A sprung parachute lid on a drone is held down by a hook, which a small servo pulls open. From the hook's pivot, a 3 mm pin, x runs towards the canister and y up. The lid carries a 7 mm roller, which is at (0, 11.5) when the lid lies on the canister's rim, and pulls up with 45 N. The hook must hold that load without the servo, draw the lid down to half a millimetre above the rim as it shuts, and let go within 40 degrees of turning outwards. A 1.2 mm wire link pulls down at (-17, -9.5) to open it. On the ground a 4 mm safety pin at (-4.6, -8.1) must stop it from opening. The hook works in a slot 2.6 mm wide. One is needed per aircraft, 120 a year.

All the motion lies in one plane, so the hook is a flat profile, laser-cut from 2 mm 7075-T6. The slot leaves it 0.3 mm on each side. The holes are drilled, 3.1 mm for the pivot and 1.4 for the wire. It is tumbled and anodised with the fits masked.

The beak's underside leans 12 degrees over the roller. At its crest it passes a lid that lies on the rim with 0.5 mm of play, so that the hook doesn't jam there. Under load the lid therefore rises 0.8 mm, until the roller seats at (0, 12.3). The load then passes 12.3 x sin 12° = 2.6 mm from the pivot, on the closing side, and holds the hook shut with 45 x 0.0026 = 0.12 N m. A ramp on the beak's tip catches the roller and draws the lid down, to 0.5 mm above the rim at the crest.

The neck behind the roller is 4 mm wide. The load acts 5.5 mm from its middle, so bending and pull together give about 50 MPa, a small part of what 7075 bears. The tail is 5 mm wide and passes 0.3 mm above the safety pin, which stops the hook long before the 12 degree crest.

CAD program (build123d, mm):

```python
"""Latch hook. Flat in xy about its pin: y is up, +x is toward the canister. The beak leans over the roller, so the lid's 45 N hold it shut with 0.12 N m."""

import math
from build123d import *

CLOSE = {2.5: 2.6, 3: 3.1}  # close holes, by the size of screw or pin; the pivot's is the 3
ROLLER_D = 7
ROLLER_Z = 708.5
HOOK_Z = 697
HOOK_T = 2
HOOK_W = 4
HOOK_TAIL = (-17, -9.5)
TAIL_W = 5
BEAK_LEAN, BEAK_PLAY, BEAK_RAMP = 12, 0.5, (3, 1)  # the roller seats 2.6 past centre, and passes the crest with play
LINK_HOLE = 1.4


def turned_xy(angle, x, y=0):
    c, s = math.cos(math.radians(angle)), math.sin(math.radians(angle))
    return (x * c - y * s, x * s + y * c)


reach, throat, (ramp, rise) = ROLLER_Z + ROLLER_D / 2 + BEAK_PLAY - HOOK_Z, -ROLLER_D / 2, BEAK_RAMP
seat = (reach - throat * math.sin(math.radians(BEAK_LEAN))) / math.cos(math.radians(BEAK_LEAN))
beak = [turned_xy(-BEAK_LEAN, x, reach + y) for x, y in ((0, 0), (ramp, rise), (ramp, HOOK_W - rise))]
with BuildPart() as hook:
    with BuildSketch():
        Polygon((0, HOOK_W), (throat, 1.5 * HOOK_W), (throat, seat), *beak, (throat, seat + HOOK_W), (throat - HOOK_W, seat + HOOK_W / 2), (throat - HOOK_W, -HOOK_W), (0, 0), align=None)
        Circle(HOOK_W)
        SlotCenterPoint((HOOK_TAIL[0] / 2, HOOK_TAIL[1] / 2), HOOK_TAIL, TAIL_W)
    extrude(amount=HOOK_T)
    Hole(CLOSE[3] / 2)
    with Locations(HOOK_TAIL):
        Hole(LINK_HOLE / 2)

result = hook.part
```
